We need a bright metallic trim ring round the start key on top of a robot vacuum. It is the one ornament on a plain white plate, and it should help a finger find the key.

Measure from the key's axis, and heights from the flat deck the ring sits on.
- Start key: 27 mm across, top at 4.5 mm, moves down 0.5 mm. The deck's hole for it is 27.6 mm.
- The deck has a pocket for the mark of the ring's gate, 15.9 mm to the right of the axis: 2.6 mm across and 0.7 mm deep.
- Top plate: 3 mm thick on the same deck. Its opening will be cut to follow your ring.
- Ahead of the start key is a row of small keys. The middle one's near edge is 16.75 mm from the axis.
- Behind it, the mode key's near edge is 19.5 mm away.

Fingers and a damp cloth are the only loads. 150,000 a year.

A bright ring at this volume is moulded in ABS, which takes chrome plating well. It is gated on its flat underside, over the deck's pocket, which takes the mark so that the ring lies flat on its bond.

The inside is 27.6 mm across, level with the deck's hole and 0.3 mm clear of the key all round. The outside is 35 mm, which leaves a band 3.7 mm wide for the adhesive and a web of plate before the mode key. A full circle of that size would reach 17.5 mm forward and run into the middle small key at 16.75. So the ring is open: it ends on a straight line 11.5 mm ahead of the axis, with plate between it and the key.

It stands 3.5 mm high, 0.5 above the plate and 1 below the key. The crest lies near the outer edge and the top slopes inward from there, toward the key.

Left bare, the straight cut would give each end a point of 34 degrees beside the key, and sharp edges up to 0.5 mm above the plate. The top edge along the key would be nearly square too, at 98 degrees, and the crest a ridge. Chrome builds up rough on such edges, and fingers and cloth pass over them. So the upright edges at both ends and the crest are rounded to 0.5 mm, and all other top edges, at both ends and right round the ring, to 0.3 mm. This takes 1.1 mm off each point and leaves a small notch there beside the key, where the plate runs straight past.

The model, in CadQuery:

```python
"""Key ring, drawn where it sits in the robot: forward is -x, the key's axis is at x = -59 and the deck at z = 73.5."""

import cadquery as cq

DRAFT = 0.6
PLATE_Z = 73.5
TOP_Z = 76.5
START_X = -59
START_D = 27
RING_D, RING_FRONT = 35, -70.5
KEY_GAP = 0.3
KEY_TOP = 78
END_ROUND, CREST_ROUND, TOP_ROUND = 0.5, 0.5, 0.3  # chrome builds up rough on sharp edges

inner, outer = START_D / 2 + KEY_GAP, RING_D / 2

ring = (
    cq.Workplane("XZ", origin=(START_X, 0, 0))
    .polyline([
        (inner, PLATE_Z),
        (outer, PLATE_Z),
        (outer - 0.05, TOP_Z + 0.1),
        (outer - 0.6, TOP_Z + 0.5),
        (inner + 0.05, TOP_Z + 0.1),
    ])
    .close()
    .revolve(300, (0, 0), (0, 1))
    .rotate((START_X, 0, 0), (START_X, 0, 1), -150)  # its ends lie ahead of the straight cut
    .edges(">Z")
    .fillet(CREST_ROUND)
)

front_cut = (
    cq.Workplane("XY", origin=(RING_FRONT / 2, 0, PLATE_Z))
    .rect(-RING_FRONT, 2 * RING_D)
    .extrude(KEY_TOP - PLATE_Z, taper=DRAFT)
)
ring = ring.intersect(front_cut)

# the upright edges at both ends
ring = ring.edges().filter(lambda e: abs(e.tangentAt(0.5).z) > 0.9).fillet(END_ROUND)

# all round the top, without the crest's own edges
ring = (
    ring.edges()
    .filter(lambda e: e.positionAt(0.5).z > TOP_Z)
    .filter(lambda e: e.positionAt(0.5).x < START_X or e.positionAt(0.5).z < TOP_Z + 0.2)
    .fillet(TOP_ROUND)
)

result = ring
```
